- Rear socket through which a robot charges at 27 V and 50 A.
- Datum: middle of the port's back plane; x across, y up, z outward, mm.
- Dock head: enters an 82 x 42 opening and grips a 6 thick blade from above and below with sprung contacts.
- Body shell: opening 42 high, 84 wide at most and 81 at its foot, in a wall bowed to a 287 radius; its inner face is at z = 38.5 in the middle.
- Chassis: two upright tabs behind the back plane, M4 threads at (±56, 14).
- Conductors: two copper strips, 64 wide and 1.5 thick, 3 apart, reaching z = 23. Their tabs stand flat behind the back plane and take M5 terminal screws at (-21, 12.5) and (21, -12.5).
- Must resist ignition; frequent docking; -10 to 55 °C.
- 3,000 a year.

Plastic that surrounds 50 A contacts must not feed a fire, so I choose a V0 nylon with 30 % glass. The part is moulded over both strips, which fixes their spacing without any assembly.

A 3 mm tongue separates the strips. Rails at its sides grip their edges, so the dock's contacts can't peel them off. Ahead of the copper, a 6 mm nose slopes at 20° and ends flush with it, so the sprung contacts ride up without catching.

The terminal screws pass through 10.5 mm holes in the back wall. Their heads bear on the copper tabs and clamp no plastic, which would creep and loosen the joint. The funnel's rim is cut to the bow of the shell and stops up to 1.8 mm inside it. Two 3 mm ears carry the port on the chassis.

The model, in build123d:

```python
"""Charging port."""

import math
from build123d import *

LENGTH = 492
END_R = 290
WALL, DRAFT = 2.5, 2
PORT_W, PORT_H, PORT_Z = 82, 42, 65
PLATE_T = 3
PLATE_YS = (-196, 220)
CLEAR = {3: 3.4, 4: 4.5, 5: 5.5, 6: 6.6}  # ISO 273, medium
PORT_BACK_Y, PORT_BACK_T = PLATE_YS[0] - 3 * PLATE_T, 3
PORT_EAR_X = 56
PORT_EAR_Z = 79
TONGUE_W, TONGUE_T, TONGUE_NOSE, NOSE_ANGLE, RAIL_W, RAIL_H = 68, 3, 6, 20, 4, 8.6  # the rails at the tongue's sides grip the strips' edges
CONTACT_W, CONTACT_L, CONTACT_T, CONTACT_TAB_W, CONTACT_TAB_H, CONTACT_ROOT = 64, 23, 1.5, 18, 17, 2
STUD_X = 21
STUD_Z = 12.5
STUD_ROOM_D = 10.5


def tan(degrees):
    return math.tan(math.radians(degrees))


UP = (Align.CENTER, Align.CENTER, Align.MIN)


def bent(points, thickness):
    """The section of a bent strip along a line of points, its middle; bends have one thickness as their inside radius."""
    middle = Wire.make_polygon(points, close=False)
    middle = middle.fillet_2d(1.5 * thickness, [v for v in middle.vertices() if any(math.dist((v.X, v.Y), p) < 1e-6 for p in points[1:-1])])
    sides = [middle.offset_2d(thickness / 2, side=side, closed=False) for side in (Side.LEFT, Side.RIGHT)]
    ends = [Edge.make_line(*(middle @ t + (middle % t).cross(Vector(0, 0, s * thickness / 2)) for s in (1, -1))) for t in (0, 1)]
    return Face(Wire.combine([*sides[0].edges(), *sides[1].edges(), *ends], 1e-4)[0])


def port_mouth():
    """What lies inside the rear wall of the shells."""
    radius = END_R - WALL - 1.8
    return Solid.make_cylinder(radius, 200, Plane((0, -100, LENGTH / 2 + PORT_BACK_Y - END_R), z_dir=(0, 1, 0), x_dir=(0, 0, -1)))


def make_contact_strip():  # the blade lies on z = 0 and points to -y from the back of the port; the tab stands behind that
    with BuildPart() as strip:
        with BuildSketch():
            with Locations((0, -(CONTACT_L + CONTACT_ROOT) / 2)):
                RectangleRounded(CONTACT_W, CONTACT_L - CONTACT_ROOT, 1.5)
        extrude(amount=CONTACT_T)
        with BuildSketch(Plane.YZ.offset(-STUD_X)):
            add(bent([(-CONTACT_L / 2, CONTACT_T / 2), (CONTACT_T / 2, CONTACT_T / 2), (CONTACT_T / 2, CONTACT_TAB_H)], CONTACT_T))
        extrude(amount=CONTACT_TAB_W / 2, both=True)
        with Locations(Location((-STUD_X, 0, STUD_Z - TONGUE_T / 2), (90, 0, 0))):
            Hole(CLEAR[5] / 2)
    return strip.part


def contact_strips():
    """Plus on the tongue and minus under it, as they lie in the mould."""
    strip = make_contact_strip()
    return [Rot(0, 0, turn) * Location((0, TONGUE_T / 2, 0), (-90, 0, 0)) * strip for turn in (0, 180)]


depth = LENGTH / 2 + PORT_BACK_Y
lean = 2 * depth * tan(0.6)
with BuildPart() as port:
    with BuildSketch():
        RectangleRounded(PORT_W + 4 + lean, PORT_H + 4 + lean, 4.5)
    extrude(amount=depth, taper=0.6)
    with BuildSketch():  # ears
        with Locations((0, PORT_EAR_Z - PORT_Z)):
            RectangleRounded(2 * PORT_EAR_X + 16, 16, 4)
    extrude(amount=PORT_BACK_T, taper=DRAFT)
    with BuildSketch(Plane.XY.offset(depth)):
        RectangleRounded(PORT_W, PORT_H, 2)
    extrude(amount=PORT_BACK_T - depth, taper=0.6, mode=Mode.SUBTRACT)
    with BuildSketch(Plane.YZ):  # the tongue; its nose leads the dock's contacts up, flush with the strips
        flush = TONGUE_T / 2 + CONTACT_T
        half = [(TONGUE_T / 2, PORT_BACK_T), (TONGUE_T / 2, CONTACT_L), (flush, CONTACT_L), (flush - TONGUE_NOSE * tan(NOSE_ANGLE), CONTACT_L + TONGUE_NOSE)]
        Polygon(*half, *[(-y, z) for y, z in half[::-1]], align=None)
    extrude(amount=(TONGUE_W - RAIL_W) / 2, both=True)
    with BuildSketch(Plane.XY.offset(PORT_BACK_T)):
        with GridLocations(TONGUE_W - RAIL_W, 0, 2, 1):
            RectangleRounded(RAIL_W, RAIL_H, 0.8)
    extrude(amount=CONTACT_L + TONGUE_NOSE - PORT_BACK_T, taper=0.6)
    add(port_mouth(), mode=Mode.INTERSECT)
    add(contact_strips(), mode=Mode.SUBTRACT)
    with Locations((-STUD_X, STUD_Z), (STUD_X, -STUD_Z)):  # the terminal screws' heads bear on the tabs, and clamp no plastic
        Cone(STUD_ROOM_D / 2, STUD_ROOM_D / 2 + 0.05, PORT_BACK_T, align=UP, mode=Mode.SUBTRACT)
    with Locations([(s * PORT_EAR_X, PORT_EAR_Z - PORT_Z) for s in (1, -1)]):
        Cone(2.5, 2.55, PORT_BACK_T, align=UP, mode=Mode.SUBTRACT)

result = port.part
```
